Tools on a welding robot bolt to this part, which itself bolts to the output of the last joint. From the tool face: a 45 H7 register for a 4 mm high spigot, six M4 on a 56 mm circle at 30° and every 60°, and a 4 mm dowel at 15° that stands 5.5 mm into the part. The joint's output begins 12 mm behind that face, with a 50 mm recess 3.5 deep and six M5 threads on a 72 mm circle at 0° and every 60°. A plastic cable tube with a collar 25.9 x 2.4 mm must be held between the two, and an 8 mm conduit passes the middle. A 5 mm gauge pin enters the rim at 90°, 6 mm behind the tool face. All angles run clockwise, seen from the tool. Tools weigh 6 kg; the joint peaks at 74 N m. 300 a year.

Tools are changed often and M4 threads are small, so the flange is C45, not aluminium. The threads run through the full 12 mm. Register and pilot must share an axis, which makes it a turned part; nickel plating keeps rust off the fits.

The disc is 88 mm across. A pilot of 49.96 mm, 3 mm high, centres it in the joint's recess. The tool's register is 5 mm deep, so a 4 mm spigot never bottoms.

The M5 heads must not stand in the tool's way. Each sits in a 10 mm wide notch, 8 mm deep and open to the rim, over a 4 mm floor. At 74 N m each screw holds 74 / 0.036 / 6 = 343 N, which friction under an M5 can carry.

A 26 mm recess, 2 mm deep, takes the tube's collar. With the 0.5 mm left in the joint's recess it has 0.1 mm of play: held, but not squeezed. The conduit passes a 20 mm bore. The dowel hole is 4.03 mm, so tools slip on and off.

The part in CadQuery (millimetres):

```python
"""Tool flange."""

import math
import cadquery as cq

CLEAR = {3: 3.4, 4: 4.5, 5: 5.5, 6: 6.6, 8: 9, 10: 11, 12: 13.5, 16: 18}
LEAD_IN = 0.5
FIT = 0.04
SLIP = 0.03  # over a dowel's diameter, in the piece that comes off it


def polar(r, angle):
    return r * math.cos(math.radians(angle)), r * math.sin(math.radians(angle))


J6_OUT_CIRCLE = 72
J6_PILOT = 50
FLANGE_D, FLANGE_T, FLANGE_REGISTER, FLANGE_CIRCLE = 88, 12, 45, 56
ADAPTER_T = 13  # the tool's plate that holds the dowel, which stands out equally on both sides
TOOL_PIN, TOOL_PIN_ANGLE = (4, 24), 15  # the dowel's diameter and length, and its angle; it clocks the tool to the flange
TOOL_PIN_AT = polar(FLANGE_CIRCLE / 2, TOOL_PIN_ANGLE)

# Mastering hole for a 5 mm pin. A gauge sits on two of them in one link, so that it can't swivel,
# and its third pin enters the other link only at the axis's zero.
ZERO_D, ZERO_DEPTH = 5, 8

FLANGE_BORE = 20
NOTCH_W = 10
NOTCH_DEEP = 8
GUARD_FLANGE = 26
GUARD_SINK = 2
FLANGE_TOP = FLANGE_T + 3
REGISTER_DEEP = 5
THREAD_D = 4
TOOL_PIN_OUT = (TOOL_PIN[1] - ADAPTER_T) / 2
PIN_HOLE_D, PIN_HOLE_DEPTH = TOOL_PIN[0] + SLIP, TOOL_PIN_OUT + 1.5

# The turned section (r, z), with its square outer edges chamfered
register_r = FLANGE_REGISTER / 2
outer_r = FLANGE_D / 2
pilot_r = (J6_PILOT - FIT) / 2
guard_r = GUARD_FLANGE / 2
bore_r = FLANGE_BORE / 2
guard_z = FLANGE_TOP - GUARD_SINK
FLANGE_SECTION = [
    (register_r, LEAD_IN),
    (register_r + LEAD_IN, 0),
    (outer_r - LEAD_IN, 0),
    (outer_r, LEAD_IN),
    (outer_r, FLANGE_T - LEAD_IN),
    (outer_r - LEAD_IN, FLANGE_T),
    (pilot_r, FLANGE_T),
    (pilot_r, FLANGE_TOP - LEAD_IN),
    (pilot_r - LEAD_IN, FLANGE_TOP),
    (guard_r + LEAD_IN, FLANGE_TOP),
    (guard_r, FLANGE_TOP - LEAD_IN),
    (guard_r, guard_z),
    (bore_r + LEAD_IN, guard_z),
    (bore_r, guard_z - LEAD_IN),
    (bore_r, REGISTER_DEEP + LEAD_IN),
    (bore_r + LEAD_IN, REGISTER_DEEP),
    (register_r, REGISTER_DEEP),
]

flange = cq.Workplane("XZ").polyline(FLANGE_SECTION).close().revolve(360, (0, 0, 0), (0, 1, 0))

# Notches, open at the rim, and the screw holes in their floors
notches = (
    cq.Workplane("XY")
    .polarArray(J6_OUT_CIRCLE / 2 + NOTCH_W / 2, 0, 360, 6)
    .slot2D(2 * NOTCH_W, NOTCH_W)
    .extrude(NOTCH_DEEP)
)
screw_holes = (
    cq.Workplane("XY")
    .polarArray(J6_OUT_CIRCLE / 2, 0, 360, 6)
    .circle(CLEAR[5] / 2)
    .extrude(FLANGE_TOP)
)

# Threads for the tool are plain
threads = (
    cq.Workplane("XY")
    .polarArray(FLANGE_CIRCLE / 2, 30, 360, 6)
    .circle(THREAD_D / 2)
    .extrude(FLANGE_TOP)
)

# The dowel's reamed hole, with its drill 1 mm deeper
pin_hole = (
    cq.Workplane("XY")
    .pushPoints([TOOL_PIN_AT])
    .circle(PIN_HOLE_D / 2)
    .extrude(PIN_HOLE_DEPTH)
)
pin_drill = (
    cq.Workplane("XY")
    .pushPoints([TOOL_PIN_AT])
    .circle(PIN_HOLE_D / 2 - 0.1)
    .extrude(PIN_HOLE_DEPTH + 1)
)

zero_hole = (
    cq.Workplane("XZ", origin=(0, FLANGE_D / 2 + 1, FLANGE_T / 2))
    .circle(ZERO_D / 2)
    .extrude(ZERO_DEPTH + 1)
)

result = (
    flange.cut(notches)
    .cut(screw_holes)
    .cut(threads)
    .cut(pin_hole)
    .cut(pin_drill)
    .cut(zero_hole)
)
```
